- This shaft carries a pump drive's gear wheel and turns a removable pump head, which is pushed on unseen from the front.
- z runs rearward from the gear case's front face.
- Ball bearings of 15 bore at z 9 to 16 and 32 to 39; seal lip for 15 at z 3.5 to 8.5.
- Gear wheel: bore 15.02, z 18 to 31, keyway for a 5 x 5 x 10 parallel key. A 1 mm shim follows it.
- Pump head: a tang 4 thick on a 10 mm shaft, reaching from z -10.5 to -2. The two axes may lie 0.15 apart.
- The front end turns inside a hole of 18.7.
- 600 rpm both ways; 1.27 N m running, 3.1 N m peak.
- Saline can splash the front end while the head is off.

The open front end sees saline, so the shaft is turned from bar of stainless 316. 303 would turn more easily, but its sulphur lets it pit in saline, also near the seal lip. 316 is about as strong and resists pitting much better, at the price of slower turning. At 15 mm the shaft suits bearings, seal and wheel alike. Both 15 mm lengths are ground, for the seal lip and the bearing fits.

A collar of 19, from z 16 to 18, separates front bearing and wheel, and gives each a shoulder.

The front end starts at z -10 and has a slot across it, 4.4 wide and 9 deep. The 0.4 mm of play takes up the 0.15 mm between the axes, and 1 mm remains beyond the tang's end. Chamfers of 1 mm guide the tang in. At peak torque and with the axes in line, each side of the tang presses on the slot with about 3,100 / 9.2 = 337 N, over 6 mm of depth. With the axes apart, one side touches first and can carry it all: 3,100 / 4.6 = 674 N.

The keyseat is 3 deep and centred at z 25, inside the wheel's hub. At 3.1 N m the key carries 3,100 / 7.5 = 413 N.

CAD program (build123d, mm):

```python
"""Output shaft, of stainless steel 316: its front end sees saline."""

import math
from build123d import *

ADD, CUT = Mode.ADD, Mode.SUBTRACT
BLIND_LEAD_IN = 1
OUTPUT_BEARING = (15, 28, 7)
TANG = 4
TANG_PLAY = 0.4
CASE_FLOOR = 16
OUTPUT_FROM, OUTPUT_TO, OUTPUT_COLLAR, SLOT_DEPTH = -10, 39, 19, 9
Z_WHEEL = 18
WHEEL_L = 13
KEY = 5
KEY_L = 10
KEY_SEAT = 3


def both(half):
    """The whole outline from its right half, which runs upward."""
    return [*half, *((-x, y, *r) for x, y, *r in reversed(half))]


def slope(height, angle):
    return abs(height) * math.tan(math.radians(angle))


def corners(points):
    """For each corner of an anticlockwise outline: its place, the ways in and out, and its radius."""
    spots = [Vector(p[0], p[1]) for p in points]
    return [(b, (b - a).normalized(), (c - b).normalized(), p[2] if len(p) > 2 else 0) for a, b, c, p in zip(spots[-1:] + spots, spots, spots[1:] + spots[:1], points)]


def inset(points, by):
    """The outline moved inward."""
    moved = []
    for spot, u, v, r in corners(points):
        spot += Vector(-u.Y - v.Y, u.X + v.X) * (by / (1 + u.dot(v)))
        moved.append((spot.X, spot.Y, r and max(r - math.copysign(1, u.cross(v).Z) * by, 0.3)))
    return moved


def outline(points, z=0, plane=Plane.XY):
    """A face through the corners (x, y, radius)."""
    ends, edges = [], []
    for spot, u, v, r in corners(points):
        half = math.acos(max(-1, min(1, u.dot(v)))) / 2
        ends.append((spot - u * (r * math.tan(half)), spot + (v - u).normalized() * (r / math.cos(half) - r) if r else None, spot + v * (r * math.tan(half))))
    for (a, middle, b), following in zip(ends, ends[1:] + ends[:1]):
        if middle is not None:
            edges.append(Edge.make_three_point_arc(a, middle, b))
        if (following[0] - b).length > 1e-6:
            edges.append(Edge.make_line(b, following[0]))
    return plane.offset(z) * Face(Wire(edges))


def slab(points, z0, z1, draft=0, mode=ADD, plane=Plane.XY):
    """Feature: the outline extruded from z0 to z1, narrowing by the draft."""
    if draft:
        loft([outline(points, z0, plane), outline(inset(points, slope(z1 - z0, draft)), z1, plane)], ruled=True, mode=mode)
    else:
        extrude(outline(points, z0, plane), amount=z1 - z0, dir=plane.z_dir, mode=mode)


def turned(profile, mode=ADD):
    """Feature: the profile (radius, z) revolved about z."""
    revolve(outline(profile, plane=Plane.XZ), Axis.Z, mode=mode)


def stepped(steps, edge=0.3):
    """The outside of a shaft as (radius, z) from its steps (diameter, from, to), with its outer corners chamfered."""
    profile = []
    for k, (d, z0, z1) in enumerate(steps):
        low, high = k == 0 or steps[k - 1][0] < d, k == len(steps) - 1 or steps[k + 1][0] < d
        profile += [(d / 2 - edge, z0), (d / 2, z0 + edge)] if low else [(d / 2, z0)]
        profile += [(d / 2, z1 - edge), (d / 2 - edge, z1)] if high else [(d / 2, z1)]
    return profile


def solid_of(profile):
    return [(0, profile[0][1]), *profile, (0, profile[-1][1])]


FLANK = Plane((0, 0, 0), x_dir=(1, 0, 0), z_dir=(0, -1, 0))  # a sketch in x and z, extruded toward -y
OUTPUT_SHAFT = stepped([(OUTPUT_BEARING[0], OUTPUT_FROM, CASE_FLOOR), (OUTPUT_COLLAR, CASE_FLOOR, Z_WHEEL), (OUTPUT_BEARING[0], Z_WHEEL, OUTPUT_TO)], 0.5)
Z_KEY = Z_WHEEL + WHEEL_L / 2 + 0.5

with BuildPart() as p:
    turned(solid_of(OUTPUT_SHAFT))
    half = (TANG + TANG_PLAY) / 2
    slab(both([(half + BLIND_LEAD_IN, OUTPUT_FROM), (half, OUTPUT_FROM + BLIND_LEAD_IN), (half, OUTPUT_FROM + SLOT_DEPTH)]), -OUTPUT_COLLAR, OUTPUT_COLLAR, mode=CUT, plane=FLANK)
    with BuildSketch(Plane.YZ.offset(OUTPUT_BEARING[0] / 2 - KEY_SEAT)):
        with Locations((0, Z_KEY)):
            SlotOverall(KEY_L, KEY, 90)
    extrude(amount=KEY, mode=CUT)

result = p.part
```
